Lower half of the running-gear case of a palm-sized four-wheeled toy; also its bumpers and the filling between the wheels. Datum: midway between the wheels at axle height, x across, floor at z = -10 mm.

- 2 mm axles at y = ±18 run at z = 0, borne at |x| = 10.3 to 11.4 and 18.5 to 20.2.
- 1 mm gear pins, up to 10.25 long, at y = 0 and ±6.9, from |x| = 9.4. Gears up to 11.9 across lie between |x| = 11.4 and 18.5.
- Two 7 x 16.5 motors along x, at y = ±13.05, fronts at x = ±10.2.
- The upper case is held at (0, ±20.5), its plate's underside at z = 3.5.
- Body posts, 3.5 across with pilots for 1.7 x 8 screws, end at z = 0 at (±13.5, ±21.4). The body's hem is at z = 2.7 front and rear; at the sides 5.4 within |y| = 5 and 6.1 beyond.
- Wheels: 20 across, hubs from |x| = 20.4.
- Floor clearance: 2 mm or more.
- Load: 4.4 N down on each inner bearing.
- 100,000 a year.

Everything that turns lies at z = 0, so I split the case there. Each bearing is then an open half-round groove that a mould forms without a side core, and shafts drop in from above. At 100,000 a year that means moulded ABS.

The largest gear reaches 5.94 mm below the axles. The inner floor lies at -6.1 and is 1.1 mm thick, which leaves 2.8 mm above the ground. A shallow recess runs along the underside and up both ends.

The inner bearings see 4.4 / (2 x 1.1) = 2 MPa. Screw seats are sunk to z = -4.2, so an 8 mm screw enters its post by 3.8 mm. Bosses at (0, ±20.5) take the upper case's screws.

The bumpers end at z = 2.4, 0.3 under the body's hem; a slide at each end forms their plates and notches. The side blocks reach y = ±6.8, which leaves 1.2 mm to the tyres, and are cored from below to keep their walls thin.

The model, in CadQuery:

```python
"""Chassis tray. Here z = 0 is the ground, 10 mm below the brief's datum; x and y are the same."""

import math
import cadquery as cq

DRAFT = 0.7  # of hidden walls, ribs and bosses
THIN = 1.0  # inner mouldings
PIN_PLAY = 0.12
PILOT, CLEAR, BOSS, SLEEVE, HEAD_ROOM = 1.35, 1.9, 3.5, 4, 3.8  # for 1.7 mm tapping screws
WALL = 1.2
SILL_Y = 5
CHASSIS_BOSS, CHASSIS_SEAT = (13.5, 21.4), 5.8
AXLE_Z, AXLE_Y = 10, 18
AXLE_D = 2
TRAY_X, TRAY_Y, TRAY_Z, KEEL = 20.2, 21.5, 2.8, (6.5, 1.4)
TRAY_WALL = 1.1
BUMPER_Y, BUMPER_Z, BUMPER_TOP = 28, 7.4, 12.4
BLOCK_X, BLOCK_Y, BLOCK_Z, BLOCK_CHEEK = 30, 6.8, (5.6, 15.3), 0.6
WEB_X, THRUST_X = (10.3, 11.4), 18.5  # inner wall and outer thrust face of each gear train
COVER_Y = 26.2
CHANNEL_Z = 14.5
COVER_SCREW_Y = 20.5
MOTOR_D, MOTOR_L, MOTOR_X, MOTOR_SHAFT = 7, 16.5, 10.2, (0.8, 4)  # 716 coreless motor
GEAR_PIN_D, GEAR_PIN_L, GEAR_PIN_X = 1, 10, 9.5
GEAR_PIN_ROOM = (0.2, 0.15)  # at its inner and outer end, for the longest ISO 2338 pin, 10.25
MODULE = 0.3
MOTOR_PINION = (8, 0.3)
FIRST_WHEEL = (33, -0.3)
SECOND_PINION = (9, 0.3)
IDLER = (37, -0.3)
FIRST_X = 11.6
THIRD_X = 16.1


def centres(a, b):
    return MODULE * (a[0] + b[0]) / 2


IDLER_Y = centres(SECOND_PINION, IDLER)
MOTOR_Y = IDLER_Y + centres(MOTOR_PINION, FIRST_WHEEL)
SLOPE = math.tan(math.radians(DRAFT))


def rect(width, height, r=0):
    sketch = cq.Sketch().rect(width, height)
    return sketch.vertices().fillet(r).reset() if r else sketch


def pad(xs, ys, root, tip, r=0, draft=DRAFT):
    """The rectangle lies at height root and narrows toward tip."""
    (x0, x1), (y0, y1) = sorted(xs), sorted(ys)
    plane = cq.Plane(((x0 + x1) / 2, (y0 + y1) / 2, root), (1, 0, 0), (0, 0, tip - root))
    return cq.Workplane(plane).placeSketch(rect(x1 - x0, y1 - y0, r)).extrude(abs(tip - root), taper=draft)


def rib(xs, ys, tip, root, r=0):
    """A drafted rib or pocket; its sizes hold at the tip."""
    grow, (x0, x1), (y0, y1) = abs(tip - root) * SLOPE, sorted(xs), sorted(ys)
    return pad((x0 - grow, x1 + grow), (y0 - grow, y1 + grow), root, tip, r and r + grow)


def boss(x, y, d, tip, root):
    """A drafted boss or cored hole; its diameter holds at the tip."""
    height = abs(tip - root)
    return cq.Solid.makeCone(d / 2, d / 2 + height * SLOPE, height, cq.Vector(x, y, tip), cq.Vector(0, 0, root - tip))


def pilot(x, y, mouth, floor, size=0.3):
    """A screw hole down from mouth to floor, with a lead-in."""
    top, down = cq.Vector(x, y, mouth), cq.Vector(0, 0, -1)
    lead_in = cq.Solid.makeCone(PILOT / 2 + size, PILOT / 2, size, top, down)
    return cq.Solid.makeCylinder(PILOT / 2, mouth - floor, top, down).fuse(lead_in)


def along(x, z, width, height, r, y0, y1):
    """A rounded rectangle about (x, z), drawn out along y."""
    return cq.Workplane("XZ", origin=(x, y0, z)).placeSketch(rect(width, height, r)).extrude(y0 - y1)


def bevel(s, top, depth, inset):
    """The corner to cut off a block's outer upper edge."""
    outer = s * (BLOCK_X + 0.2)
    corners = [(outer, top - depth), (outer, top), (s * (BLOCK_X - inset), top)]
    return cq.Workplane("XZ", origin=(0, AXLE_Y, 0)).polyline(corners).close().extrude(2 * AXLE_Y)


def bore(y, d, x0, x1):
    return cq.Workplane("YZ", origin=(x0, y, AXLE_Z)).circle(d / 2).extrude(x1 - x0)


def seat(y, d, x0, x1):
    """A bearing that is split at axle height, with a lead-in at the lips of both halves."""
    r = d / 2
    lips = [(r - 0.2, -0.38), (r + 0.2, 0), (r - 0.2, 0.38), (0.2 - r, 0.38), (-r - 0.2, 0), (0.2 - r, -0.38)]
    return bore(y, d, x0, x1).union(
        cq.Workplane("YZ", origin=(x0, y, AXLE_Z)).polyline(lips).close().extrude(x1 - x0)
    )


def four(x, y):
    return [(x, y), (-x, y), (x, -y), (-x, -y)]


def case_walls(root):
    """Webs, thrust pads and motor cradles of the two gear trains, from the parting at axle height to root"""
    rear = MOTOR_X - MOTOR_L
    walls = []
    for s in (1, -1):
        at = lambda *sizes: [s * v for v in sizes]
        spots = [(at(*WEB_X), (-COVER_Y - 1, COVER_Y + 1))]
        for y, half in ((-AXLE_Y, 2), (-IDLER_Y, 1.3), (0, 1.3), (IDLER_Y, 1.3), (AXLE_Y, 2)):
            spots.append((at(THRUST_X, TRAY_X - 0.8), at(y - half, y + half)))
        for y in (-IDLER_Y, 0, IDLER_Y):
            spots.append((at(GEAR_PIN_X - 1, WEB_X[1] - 0.3), at(y - 1.2, y + 1.2)))
        spots.append((at(WEB_X[1] - 0.3, THIRD_X - 0.25), at(-IDLER_Y - 1.3, -IDLER_Y + 0.85)))  # keeps the lone idler in its plane
        for x in (MOTOR_X - 4.5, rear + 2):
            spots.append((at(x, x + THIN), at(MOTOR_Y - MOTOR_D / 2 - THIN, MOTOR_Y + MOTOR_D / 2 + THIN)))
        spots.append((at(rear - 1.1, rear - 0.1), at(MOTOR_Y - MOTOR_D / 2 + 0.4, MOTOR_Y - 1.6)))
        walls += [rib(xs, ys, AXLE_Z, root) for xs, ys in spots]
    return walls


def case_seats():
    """Bores for the axles, gear pins and motors, half in the tray and half in the upper case."""
    seats = []
    for s in (1, -1):
        inner = s * (WEB_X[0] - 1)
        for y in (AXLE_Y, -AXLE_Y):
            seats.append(seat(y, AXLE_D + PIN_PLAY, inner, inner + s * BLOCK_X))
        for y in (-IDLER_Y, 0, IDLER_Y):
            seats.append(seat(y, GEAR_PIN_D + 0.02, s * (GEAR_PIN_X - GEAR_PIN_ROOM[0]), s * (GEAR_PIN_X + GEAR_PIN_L + GEAR_PIN_ROOM[1])))
        seats.append(bore(s * MOTOR_Y, MOTOR_D, s * (MOTOR_X - MOTOR_L), s * MOTOR_X))
        seats.append(bore(s * MOTOR_Y, MOTOR_SHAFT[0] + 0.8, s * (MOTOR_X - 1), s * FIRST_X))
    return seats


def tub(side, end, floor):
    """The tray's body, or its room when set in from the sides, ends and floor."""
    rise = (BUMPER_Z - TRAY_Z) / (BUMPER_Y - TRAY_Y)
    x, y, low, knee = TRAY_X - side, BUMPER_Y - end, TRAY_Z + floor, BUMPER_Z - end * rise + floor * math.hypot(1, rise)

    def section(z, reach):
        return rect(2 * (x - abs(z - AXLE_Z) * SLOPE), 2 * reach, 2 - side).moved(cq.Location(cq.Vector(0, 0, z)))

    body = (
        cq.Workplane()
        .placeSketch(
            section(low, y - (knee - low) / rise),
            section(knee, y - (AXLE_Z - knee) * SLOPE),
            section(AXLE_Z, y),
        )
        .loft(ruled=True)
    )

    ramp = TRAY_Y - 0.3 * floor  # the recess along the floor runs on up both ends, to the bumpers' lower edges
    lift = (BUMPER_Z + 0.3 - TRAY_Z - KEEL[1]) * (BUMPER_Y + 0.5 - TRAY_Y) / (BUMPER_Y - TRAY_Y)
    far = ramp + BUMPER_Y + 0.5 - TRAY_Y

    def keel(at, lift):
        wide, narrow = KEEL[0] + 2 + side / 2, KEEL[0] - 0.5 + side / 2
        bottom, top = low - 1 + lift, low + KEEL[1] + lift
        corners = [(wide, bottom), (narrow, top), (-narrow, top), (-wide, bottom)]
        return cq.Wire.makePolygon([cq.Vector(u, at, v) for u, v in corners], close=True)

    return body.cut(cq.Solid.makeLoft([keel(-far, lift), keel(-ramp, 0), keel(ramp, 0), keel(far, lift)], True))


floor, end, (low, high) = TRAY_Z + TRAY_WALL, 1.5, BLOCK_Z

walls = cq.Workplane()
for wall in case_walls(TRAY_Z):
    walls = walls.union(wall)
for x, y in four(*CHASSIS_BOSS):
    walls = (
        walls.union(boss(x, y, SLEEVE, AXLE_Z, TRAY_Z))
        .union(rib((math.copysign(WEB_X[1] - 0.3, x), x), (y - 1.6, y + 1.6), AXLE_Z, TRAY_Z))
        .union(boss(x, y, HEAD_ROOM + 1.7, CHASSIS_SEAT + WALL, TRAY_Z))
    )
room = tub(TRAY_WALL, end, TRAY_WALL).cut(walls)

tray = tub(0, 0, 0).cut(room)
for s in (1, -1):
    # the bumper, with its plate and two notches
    bumper = pad((-TRAY_X, TRAY_X), (-BUMPER_Y, BUMPER_Y), AXLE_Z, BUMPER_TOP, 2).cut(
        pad((-BLOCK_X, BLOCK_X), (s * (BUMPER_Y - end), -s * BLOCK_X), AXLE_Z, BUMPER_TOP, draft=0)
    )
    tray = tray.union(bumper)
    tray = tray.union(along(0, BUMPER_Z + 2.15, 14, 3.3, 0.5, s * (BUMPER_Y - 0.5), s * (BUMPER_Y + 0.3)))
    for x in (10.3, -10.3):
        tray = tray.cut(along(x, BUMPER_Z + 1.55, 3.4, 1.7, 0.3, s * (BUMPER_Y - 0.6), s * (BUMPER_Y + 1)))

    # the block between the wheels, cored from below
    block = (
        pad((s * (TRAY_X - 0.5), s * BLOCK_X), (-BLOCK_Y, BLOCK_Y), AXLE_Z, low, 0.5)
        .union(pad((s * (TRAY_X + 0.1), s * BLOCK_X), (-BLOCK_Y, BLOCK_Y), AXLE_Z, high, 0.5))
        .cut(bevel(s, high, 2.2, 1.4))
    )
    tray = tray.union(block)
    for way in (1, -1):  # a raised cheek at each end of its bevel
        cheek = rib(
            (s * (BLOCK_X - 4), s * (BLOCK_X - 0.15)),
            (way * (SILL_Y + 0.4), way * (BLOCK_Y - 0.15)),
            high + BLOCK_CHEEK,
            high - 2.5,
            0.3,
        ).cut(bevel(s, high + BLOCK_CHEEK, 1.5 + BLOCK_CHEEK, 1.3))
        tray = tray.union(cheek)
    tray = tray.cut(rib((s * (TRAY_X + 1.2), s * (BLOCK_X - 1.4)), (WALL - BLOCK_Y, BLOCK_Y - WALL), high - 1.4, low, 0.5))

    tray = tray.union(boss(0, s * COVER_SCREW_Y, BOSS, CHANNEL_Z - THIN, floor + KEEL[1]))
    tray = tray.cut(pilot(0, s * COVER_SCREW_Y, CHANNEL_Z - THIN, CHANNEL_Z - 6.5))

for x, y in four(*CHASSIS_BOSS):
    tray = tray.cut(boss(x, y, HEAD_ROOM - 0.2, CHASSIS_SEAT, TRAY_Z))
    tray = tray.cut(boss(x, y, CLEAR, AXLE_Z, TRAY_Z))
for tool in case_seats():
    tray = tray.cut(tool)

result = tray
```
